The part is one of the two runners that a 25 kg helicopter drone stands on. Lengths are from the mast, along the runner's axis.

A saddle sits on top of it from 176 to 20 ahead of the mast. The saddle has a round groove of 18.1, and two M4 screws come down through it at 166 and 30 ahead. Round each screw the groove has a pocket of 7.5 across, which reaches 0.5 above the runner and leaves room for the head of a nut. Nothing else of the aircraft rests on the runner. A bought plug for 18 x 1.5 tube closes each end against grass, mud and snow.

It must give support at least 200 ahead of the mast and 200 behind it. Its ends must not dig in when the aircraft slides forward or back on grass. In a level touchdown at 3 g it takes 370 N, of which up to 60 % lies behind the saddle. It lives in mud and snow and gets scraped, so customers will order spares. Plan for 20 a year plus those.

The groove sets the outside at 18. A 6061-T6 tube with a 1.5 wall fills it and leaves some metal for scraping. Behind the saddle, 220 N spread over about 270 mm gives 220 x 135 = 30 N m. With a section modulus of 296 mm³ that is about 100 MPa, and about 140 at the hole for the nearer screw, which is half of yield.

The corners of the straight part lie 315 ahead of the mast and 262 behind it, beyond the support asked for. Both ends then rise by 12 degrees, over 68 in front and 91 behind, so the tips stand 14 and 19 higher and ride over grass.

Bending at a radius of 120 stretches the outer wall by 9 / 120 = 7.5 %, which the tube stands cold. A wall of 1.5 is too thin for a good M4 thread. Two 6 mm holes, through the upper wall only, take blind rivet nuts instead, and the side on the ground stays whole.

CAD program (build123d, mm):

```python
"""Skid."""

import math
from functools import cache
from build123d import *

SIDES = (-1, 1)


def cos(degrees):
    return math.cos(math.radians(degrees))


def sin(degrees):
    return math.sin(math.radians(degrees))


def turn(points, mode=Mode.ADD):
    add(Solid.revolve(Face(Wire.make_polygon([(r, 0, z) for r, z in points])), 360, Axis.Z), mode=mode)


def hole(d, depth, lead=0):
    """Drills down from each current location."""
    turn([(0, 0), (d / 2 + lead, 0), *([(d / 2, -lead)] if lead else []), (d / 2, -depth), (0, -depth)], Mode.SUBTRACT)


SKID_D = 18
SKID_WALL = 1.5
SKID_BENDS, SKID_TIPS, SKID_RISE, SKID_R = (-315, 262), (68, 91), 12, 120  # where the ends turn up, their lengths, angle and radius
FOOT_X = -98
SADDLE_SCREWS = 68
RIVET_NUT = (6, 6.9, 0.5, 10, 4.5)  # M4 with a reduced head: hole, head, its height, length under it, thread


def skid_end(k):
    """The front (0) or rear (1) tip, and the way it points."""
    way = Vector(SIDES[k] * cos(SKID_RISE), 0, sin(SKID_RISE))
    return Vector(SKID_BENDS[k], 0, 0) + way * SKID_TIPS[k], way


@cache
def make_skid():
    (front, way), (rear, _) = skid_end(0), skid_end(1)
    with BuildPart() as skid:
        with BuildLine() as path:
            FilletPolyline(front, (SKID_BENDS[0], 0, 0), (SKID_BENDS[1], 0, 0), rear, radius=SKID_R)
        with BuildSketch(Plane(front, z_dir=way)):
            Circle(SKID_D / 2)
            Circle(SKID_D / 2 - SKID_WALL, mode=Mode.SUBTRACT)
        sweep(path=path.wire())
        with Locations(*[(FOOT_X + k * SADDLE_SCREWS, 0, SKID_D / 2) for k in SIDES]):
            hole(RIVET_NUT[0], SKID_D / 2)
    return skid.part


result = make_skid()
```
